The control box in a robot's head must stay dry under hose spray (IP65), and its lid is taken off for service. The box's pocket measures 110 × 86 mm with 7 mm corners. Round its mouth runs a rebate, 1.4 mm deep, whose outer edge measures 117 × 93 mm with 10.5 mm corners. A flat 3 mm metal lid closes down on the box's rim, drawn by four M4 screws at the corners of a 124 × 76 mm rectangle. Each robot has one such seal, so 20 a year are needed, plus spares.

With the lid resting metal to metal, the rebate's 1.4 mm depth fixes how far the seal is squeezed, however hard the screws are turned. Foam 2 mm thick gives up 30 per cent of its height there. Four M4 screws can do that to soft closed-cell EPDM without bowing the lid; solid rubber would push back much harder.

The ring is 3.3 mm wide. Its inner edge follows the pocket, and its outer edge, 116.6 × 92.6 mm, stays 0.2 mm inside the rebate, so it drops in without buckling and lies in place while the lid goes on. The screws stand outside it and need no holes or seals of their own.

It is cut in one piece from sheet, so there is no joint to leak.

The model, in CadQuery:

```python
"""Box gasket."""

import cadquery as cq

BOX_POCKET = (110, 86)
BOX_R = 7
BOX_GASKET_T = 2
REBATE_W = 3.5


def rebate(inset=0.0):
    """The outline of the head box's rebate, in which its gasket lies."""
    length, width = [side + 2 * (REBATE_W - inset) for side in BOX_POCKET]
    return cq.Sketch().rect(length, width).vertices().fillet(BOX_R + REBATE_W - inset)


pocket = (
    cq.Workplane("XY")
    .rect(*BOX_POCKET)
    .extrude(BOX_GASKET_T)
    .edges("|Z")
    .fillet(BOX_R)
)

result = (
    cq.Workplane("XY")
    .placeSketch(rebate(0.2))
    .extrude(BOX_GASKET_T)
    .cut(pocket)
)
```
